- 5,000 a year, for a router's ER32 collet chuck. It presses the collet into its seat and must pull it out again when loosened, since it wedges there.
- Datum: the open collet's front face; distances run backward.
- Collet: nose cone of 30° a side, growing to a 33 mm head at 5.5 mm; behind it a groove, 29.2 mm in diameter, to 9.1 mm. The head can be snapped past an edge 0.15 mm too small if tilted.
- Chuck nose: M40 × 1.5, starting at 12.7 mm; a flange face at 30.9 mm. Closing the collet by 1 mm brings the nut 4.4 mm nearer to both.
- Spanner: for 50 mm round nuts; teeth at 60° spacing need 6.5 mm of width and 2.5 mm of depth. Up to 136 N·m, giving up to 21 kN of thrust.
- 30,000 rpm in wood dust; the whole holder may have 0.57 g·mm of unbalance.

Extraction shapes the inside. A centred 32.85 mm lip would catch the 33 mm head by only 0.08 mm. Set 1.3 mm off centre, it reaches 1.4 mm behind the head on one side, and 0.9 mm with the collet closed. The recess in front of it lies 0.98 mm off centre the other way, which cancels about 13 g·mm of unbalance.

The nut is turned from 42CrMo4 bar, with seat and thread in one chucking so that they run true. Lip and slots are milled, then it is hardened to 45 HRC and the cone ground. At 25.5 mm long it keeps 1.0 mm clear of the flange at full travel.

Six slots take the spanner. One alone would see 5.7 kN on about 15 mm², or 380 N/mm². Under them the wall is thinnest at the thread relief, 2.25 mm. The thrust passes the corners of relief and recess, so both have 0.5 mm root radii.

CAD program (build123d, mm):

```python
"""Nut."""

from math import radians, tan
from build123d import *

EDGE = 0.4  # chamfer on outside edges
NOSE_D = 40
MOUTH_CHAMFER = 0.3
COLLET_D = 33
CONE_L, CONE_ANGLE = 5.5, 30
NUT_D, NUT_L, NUT_FACE_D, NUT_BEVEL = 50, 25.5, 38, 4.7
STEP_D, STEP_L, STEP_RAMP = 49.2, 2.5, 0.8
SLOTS, SLOT_W, SLOT_L, SLOT_DEPTH, SLOT_CHAMFER, SLOT_R = 6, 6.5, 17, 2.5, 0.5, 0.5  # for the ER32 slotted-nut spanner
OPENING_D = 27.5
LIP_OFFSET, LIP_Z, LIP_T = 1.3, 5.8, 1.5  # off-centre extractor lip
SNAP, LEAD_IN, LEAD_OUT = 0.15, 0.8, 0.2  # the tilted collet's head springs past it by SNAP, on these chamfers
LIP_D, LIP_BACK = COLLET_D - SNAP, LIP_Z + LIP_T
RECESS_D, RECESS_W, RECESS_OFFSET = 38.5, 1.5, 0.98  # off centre the other way, which balances the lip
NUT_RELIEF_D, NUT_RELIEF_W, NUT_MOUTH_D = 40.5, 3, 41
ROOT_R = 0.5  # root radius of recess and thread relief, which carry the clamping thrust


def slope(angle):
    return tan(radians(angle))


COLLET_FACE_D = COLLET_D - 2 * CONE_L * slope(CONE_ANGLE)


def barrel(d, z, length):
    """Corners of the half section of a cylinder that starts at z."""
    return (0, z), (d / 2, z), (d / 2, z + length), (0, z + length)


def corners(sketch, *places):
    """The sketch's corners nearest to these (r, z)."""
    return [sketch.vertices().sort_by_distance((r, z, 0))[0] for r, z in places]


def spanner_slot():
    """The room of one round-ended slot with its chamfered edge, on +x."""
    with BuildPart() as slot:
        with BuildSketch(Plane.YZ.offset(NUT_D / 2 - SLOT_CHAMFER)) as outline:
            SlotOverall(2 * SLOT_L, SLOT_W, rotation=90)
        extrude(amount=SLOT_CHAMFER - SLOT_DEPTH)
        fillet(slot.faces().sort_by(Axis.X)[0].edges(), SLOT_R)
        extrude(outline.sketch, amount=SLOT_DEPTH, taper=-45)
    return slot.part


def lip_bore():
    """The room inside the extractor lip, with its two chamfers."""
    r = LIP_D / 2
    with BuildPart() as bore:
        with BuildSketch(Plane.XZ):
            Polygon((0, LIP_Z - LEAD_OUT), (r + 2 * LEAD_OUT, LIP_Z - LEAD_OUT), (r, LIP_Z + LEAD_OUT), (r, LIP_BACK - LEAD_IN),
                    (r + LEAD_IN, LIP_BACK), (0, LIP_BACK), align=None)
        revolve(axis=Axis.Z)
    return bore.part


def head_recess():
    """The room for the collet's head, with its two root radii."""
    with BuildPart() as recess:
        Cylinder(RECESS_D / 2, RECESS_W)
        fillet(recess.edges().filter_by(GeomType.CIRCLE), ROOT_R)
    return recess.part


rim, step, step_z = NUT_D / 2, STEP_D / 2, NUT_L - STEP_L
with BuildPart() as nut:
    with BuildSketch(Plane.XZ) as section:
        Polygon((OPENING_D / 2, 0), (NUT_FACE_D / 2, 0), (rim, NUT_BEVEL), (rim, step_z - STEP_RAMP), (step, step_z),
                (step, NUT_L), (OPENING_D / 2, NUT_L), align=None)
        # Seat for the collet's nose, thread relief and thread
        Polygon((0, 0), (COLLET_FACE_D / 2, 0), (COLLET_D / 2, CONE_L), (0, CONE_L), align=None, mode=Mode.SUBTRACT)
        with Locations((0, LIP_BACK + NUT_RELIEF_W / 2)):
            RectangleRounded(NUT_RELIEF_D, NUT_RELIEF_W, ROOT_R, mode=Mode.SUBTRACT)
        Polygon(*barrel(NOSE_D, LIP_BACK + ROOT_R, NUT_L), align=None, mode=Mode.SUBTRACT)
        chamfer(corners(section, (step, NUT_L)), EDGE)
        chamfer(corners(section, (NOSE_D / 2, NUT_L)), (NUT_MOUTH_D - NOSE_D) / 2)
        chamfer(corners(section, (OPENING_D / 2, 0)), MOUTH_CHAMFER)
    revolve(axis=Axis.Z)
    # Extractor lip, and the recess for the collet's head in front of it
    with Locations((LIP_OFFSET, 0)):
        add(lip_bore(), mode=Mode.SUBTRACT)
    with Locations((-RECESS_OFFSET, 0, LIP_Z - RECESS_W / 2)):
        add(head_recess(), mode=Mode.SUBTRACT)
    with PolarLocations(0, SLOTS):
        add(spanner_slot(), mode=Mode.SUBTRACT)

result = nut.part
```
